Hangs below a spraying drone's motor and leads pesticide through an anti-drip valve to the spray tip. Origin: where the vertical axis meets the level valve axis; z up, mm.

- Above: a tube, 15 outside and 12 inside, ends at z 16.5. Inside it an M5 hose fitting screws down into the body. A 3 mm screw through the valve side at z 22 pegs the tube.
- Valve side: a knob with an M22x1 inner thread presses a diaphragm, 20.6 across, on a face 20 from the origin. Liquid must lift it to pass.
- Below: a cap slides over an 18 mm stem ending at z −32 and hooks on two 4 mm lugs at z −26.5, reaching radius 11, in line with the valve. The strainer's flange is 15 x 1; its barrel is 8.8 across and reaches z −14.
- 0.25 to 0.45 L/min; 5 bar at most.
- 4,000 a year.

Three openings, crossing passages and pesticide at 5 bar suit an injection moulding in acetal. The mould has slides in its four ends. The M22 thread, the M5 thread, the peg screw's hole and the joining passages are cut afterwards.

Liquid comes down a 2.6 mm bore into a ring chamber behind the diaphragm. It lifts the diaphragm off a central seat, and leaves by the 4 mm bore in the seat's middle, down to the strainer. With the diaphragm down, nothing connects the two.

Round the chamber the outer wall is thinnest at the nose, 1.9 mm: 0.5 MPa x 8.4 / 1.9 = 2.2 MPa.

The tube enters a socket 15 mm deep. The strainer's flange lies flush in the stem's end, so one gasket can seal strainer and body. At 5 bar the cap pulls with about 120 N, which is 5 MPa of shear in each lug.

A pocket in the back keeps the middle from being a thick lump. Two square ribs run round the body.

The part in FreeCAD (millimetres):

```python
"""Nozzle body. Liquid comes down from the hose's fitting into a ring chamber, lifts the diaphragm off its seat, and leaves by the middle bore."""

import math
import FreeCAD as App
import Part
from FreeCAD import Vector

DRAFT = 1
STALK_OD = 15
STALK_TOP = -31
STALK_LENGTH = 85
VALVE_Z, VALVE_FACE, VALVE_THREAD, NOZZLE_STEM, NOZZLE_END, NOZZLE_SCREW_Z = -132.5, 20, 22, 18, -32, 22
LUG_D = 4
LUG_R = 11
LUG_Z = -26.5
NOZZLE_FLANGES = ((14.8, 20), (0, 18))  # height and width of the two square ribs round the body
VALVE_NOSE = 18.3
TIP_FLANGE_D = 15
STRAINER_FLANGE = 1
UP, DOWN = Vector(0, 0, 1), Vector(0, 0, -1)
XY = App.Placement()


def tan(degrees):
    return math.tan(math.radians(degrees))


def rectangle(x0, x1, z0, z1, y):
    """A closed wire in x, z at the given y."""
    corners = [Vector(x0, y, z0), Vector(x1, y, z0), Vector(x1, y, z1), Vector(x0, y, z1)]
    return Part.makePolygon(corners + corners[:1])


def lathe(profile, at=(0, 0), plane=XY):
    """Revolves (radius, height) corners about the plane's normal."""
    points = [Vector(r, 0, h) for r, h in profile]
    face = Part.Face(Part.makePolygon(points + points[:1]))
    solid = face.revolve(Vector(0, 0, 0), Vector(0, 0, 1), 360)
    solid.Placement = plane * App.Placement(Vector(at[0], at[1], 0), App.Rotation())
    return solid


def rod(d, z0, z1, at=(0, 0), draft=0, plane=XY):
    """A round boss or hole from z0 to z1; with draft it narrows toward z1."""
    return lathe([(0, z0), (d / 2, z0), (d / 2 - abs(z1 - z0) * tan(draft), z1), (0, z1)], at, plane)


def bore(at, along, d, depth, tap=0, tap_depth=0):
    r, point = d / 2, d / 2 / tan(59)
    thread = [(tap / 2, 0), (tap / 2, tap_depth), (r, tap_depth)] if tap else [(r, 0)]
    return lathe([(0, 0), *thread, (r, depth - point), (0, depth)],
                 plane=App.Placement(at, App.Rotation(Vector(0, 0, 1), along)))


def tapped(at, along, depth, size=3):
    """A metric hole with so much thread, drilled three pitches deeper."""
    pitch = {3: 0.5, 4: 0.7, 5: 0.8}[size]
    return bore(at, along, size - pitch, depth + 3 * pitch + 0.3 * size, size, depth)


# the valve points to the middle of the aircraft
VALVE = App.Placement(Vector(0, 0, 0), App.Rotation(Vector(0, 1, 0), Vector(0, 0, -1), Vector(-1, 0, 0)))
NOZZLE_SOCKET = STALK_TOP - STALK_LENGTH - VALVE_Z
NOZZLE_TOP = 31.5
NOZZLE_BOSS = 10.8
FITTING_THREAD = 4
NOZZLE_HOLES = [
    bore(Vector(0, 0, NOZZLE_SOCKET), DOWN, 2.6, NOZZLE_SOCKET - 4.5),
    tapped(Vector(0, 0, NOZZLE_SOCKET), DOWN, FITTING_THREAD + 1.5, 5),
    bore(Vector(0, 0, -9), UP, 3.2, 9.5),
    bore(Vector(-NOZZLE_BOSS, 0, NOZZLE_SCREW_Z), Vector(1, 0, 0), 3.2, 6),
]

nose = VALVE_THREAD / 2 - 0.7
body = lathe([(0, NOZZLE_END), (NOZZLE_STEM / 2, NOZZLE_END), (NOZZLE_STEM / 2, -21), (7.8, -20.5), (7.8, -12), (5.2, -8), (5.2, 11), (7, 13.8),
              (9.4, 14), (9.4, NOZZLE_TOP), (0, NOZZLE_TOP)])

for z, width in NOZZLE_FLANGES:
    w = width / 2
    inset = w * tan(DRAFT)
    half = Part.makeLoft([rectangle(-w, w, z - 1, z + 1, 0),
                          rectangle(-w + inset, w - inset, z - 1 + inset, z + 1 - inset, -w)], True, True)
    flange = half.fuse(half.mirror(Vector(0, 0, 0), Vector(0, 1, 0))).removeSplitter()
    flange = flange.common(rod(1.3 * width, z - 1, z + 1))
    body = body.fuse(flange).removeSplitter()

valve = lathe([(0, -10), (7, -10), (7, 3), (VALVE_THREAD / 2, 7.5), (VALVE_THREAD / 2, VALVE_NOSE - 0.5), (nose, VALVE_NOSE), (nose, VALVE_FACE),
               (0, VALVE_FACE)], plane=VALVE)
body = body.fuse(valve).removeSplitter()

for side in (-1, 1):  # lugs of the bayonet cap
    lug = Part.makeCylinder(LUG_D / 2, LUG_R - 8, Vector(side * 8, 0, LUG_Z), Vector(side, 0, 0))
    body = body.fuse(lug).removeSplitter()

body = body.fuse(rod(7, 5, NOZZLE_BOSS, (0, -NOZZLE_SCREW_Z), plane=VALVE)).removeSplitter()

cuts = [
    lathe([(0, NOZZLE_SOCKET), (STALK_OD / 2 + 0.05, NOZZLE_SOCKET), (STALK_OD / 2 + 0.2, NOZZLE_TOP), (0, NOZZLE_TOP)]),
    rod(2.5, NOZZLE_SOCKET, 8.5, draft=0.5),
    lathe([(3.9, 4.2), (5.3, 4.2), (8.2, 8), (8.4, VALVE_FACE), (3.7, VALVE_FACE)], plane=VALVE),
    rod(2.8, 10, -1, (0, -5.6), 0.5, VALVE),
    rod(4, VALVE_FACE, -1.5, draft=0.5, plane=VALVE),
    lathe([(0, NOZZLE_END), (5.5, NOZZLE_END), (5.3, -13), (1.6, -9), (1.5, -3), (0, -3)]),
    rod(TIP_FLANGE_D + 0.2, NOZZLE_END, NOZZLE_END + STRAINER_FLANGE),  # the strainer lies flush, so one gasket seals body and tip
    rod(9, -10, -4.5, draft=2, plane=VALVE),
]
for tool in cuts + NOZZLE_HOLES:
    body = body.cut(tool)

result = body.removeSplitter()
Part.show(result)
```
